Each of the two syringe pumps in an analyzer has a slider that carries a lead-screw nut and pushes a glass syringe's plunger through a 30 mm stroke, so 600 are needed a year. From the screw's axis (y back), two stainless guide rods of 5.96 mm stand at x = ±13, y = -8, the plunger's axis is at y = -30, the nut's flange is held by M3 screws at x = ±8, and a home flag hangs below on M3 screws at x = ±4.5, y = -14.5; the other pump's axis is 44 mm to the side. At the top of the stroke the nut's seat is 9 mm above the syringe barrel's open end, which the plunger's 6 mm high button must miss by 1 mm, and at the bottom 46 mm remain from that seat down to the switch's plate; the plunger takes 50 N, 100 N at a stall, and drips are possible.

The plunger pushes 30 mm off the screw, so the slider wants to tilt and bind. Long guides close to the screw answer that. Over 32 mm of guide, 50 N gives a couple of 50 x 30/32 = 47 N, and at a friction of 0.2 that costs about 19 N. Half the length would cost twice as much. 32 mm also leaves 14 mm below for flag and switch.

Acetal slides on stainless without grease and doesn't mind water. The guide holes are 6.02 mm, 0.06 mm over the rods.

At full height the front would drive the plunger into the barrel. It is milled down to a shelf 16 mm below the nut's seat: 9 to the barrel's end, 1 of clearance and 6 for the button. The guides then rise beside the barrel. A 3.4 mm hole through the shelf takes the plunger's screw.

The 37 mm width leaves 7 mm to the other slider. A 10.5 mm hole clears nut and screw.

The part in build123d (millimetres):

```python
"""Pump slider. Long guides close beside the nut, and a shelf for the plunger.

The screw's axis stands at x = 0, y = 25; the underside lies on z = 0 and the nut's seat on z = 32.
"""

from build123d import *

HIGH = (Align.CENTER, Align.CENTER, Align.MAX)
PITCH = {3: 0.5, 4: 0.7, 6: 1.0}  # ISO metric coarse threads
TAP_DRILL = {3: 2.5, 4: 3.3, 6: 5.0}
CLEAR = {2.5: 2.9, 3: 3.4, 4: 4.5}
LEAD_IN = 0.4


def pair(x, *ys):
    """Places mirrored about x = 0."""
    return [(side * x, y) for y in ys for side in (-1, 1)]


FLAG_HOLES = pair(4.5, 7)
NUT_HOLE, NUT_SCREW_R = 10.5, 8
PUMP_Y = 25
SYRINGE_Y = -5
PUMP_ROD_X = 13
PUMP_ROD_Y = 17
SLIDER_W = 37
SLIDER_Y = (-11, 37)
SLIDER_H = 32
SLIDER_STEP_Y = 9
SLIDER_SHELF = 16
PUMP_FLAG_Y = 17.5
PUMP_GUIDE = 6.02


def top(z=0):
    return Plane.XY.offset(z)


def under(z=0):
    """A face that looks down; its y runs the other way."""
    return Plane((0, 0, z), x_dir=(1, 0, 0), z_dir=(0, 0, -1))


def on(plane, places):
    """Hole positions on a face; on one that looks down they are still given as seen from above."""
    return Locations(*[plane.location * Pos(x, -y if plane.z_dir.Z < -0.5 else y) for x, y in places])


def bore(plane, places, d, depth, lead_in=0):
    with on(plane, places):
        Cylinder(d / 2, depth, align=HIGH, mode=Mode.SUBTRACT)
        if lead_in:
            Cone(d / 2, d / 2 + lead_in, lead_in, align=HIGH, mode=Mode.SUBTRACT)


def tapped(plane, places, d, depth):
    """Blind tapped holes; the tap drill goes three pitches deeper."""
    bore(plane, places, d, depth)
    bore(plane, places, TAP_DRILL[d], depth + 3 * PITCH[d])


def slab(xs, ys, r=0):
    """A sketch of a rectangle between the given edges."""
    with BuildSketch() as outline:
        with Locations((sum(xs) / 2, sum(ys) / 2)):
            RectangleRounded(xs[1] - xs[0], ys[1] - ys[0], r) if r else Rectangle(xs[1] - xs[0], ys[1] - ys[0])
    return outline.sketch


SLIDER_FLAG_HOLES = [(x, PUMP_FLAG_Y - y) for x, y in FLAG_HOLES]

face = top(SLIDER_H)
with BuildPart() as slider:
    with BuildSketch():
        add(slab((-SLIDER_W / 2, SLIDER_W / 2), SLIDER_Y, 3))
    extrude(amount=SLIDER_H)
    with BuildSketch(face):
        add(slab((-SLIDER_W / 2, SLIDER_W / 2), (SLIDER_Y[0], SLIDER_STEP_Y)))
    extrude(amount=SLIDER_SHELF - SLIDER_H, mode=Mode.SUBTRACT)
    bore(face, pair(PUMP_ROD_X, PUMP_ROD_Y), PUMP_GUIDE, SLIDER_H, LEAD_IN)
    bore(face, [(0, PUMP_Y)], NUT_HOLE, SLIDER_H)
    bore(face, [(0, SYRINGE_Y)], CLEAR[3], SLIDER_H)
    tapped(face, pair(NUT_SCREW_R, PUMP_Y), 3, 9)
    tapped(under(), SLIDER_FLAG_HOLES, 3, 9)

result = slider.part
```
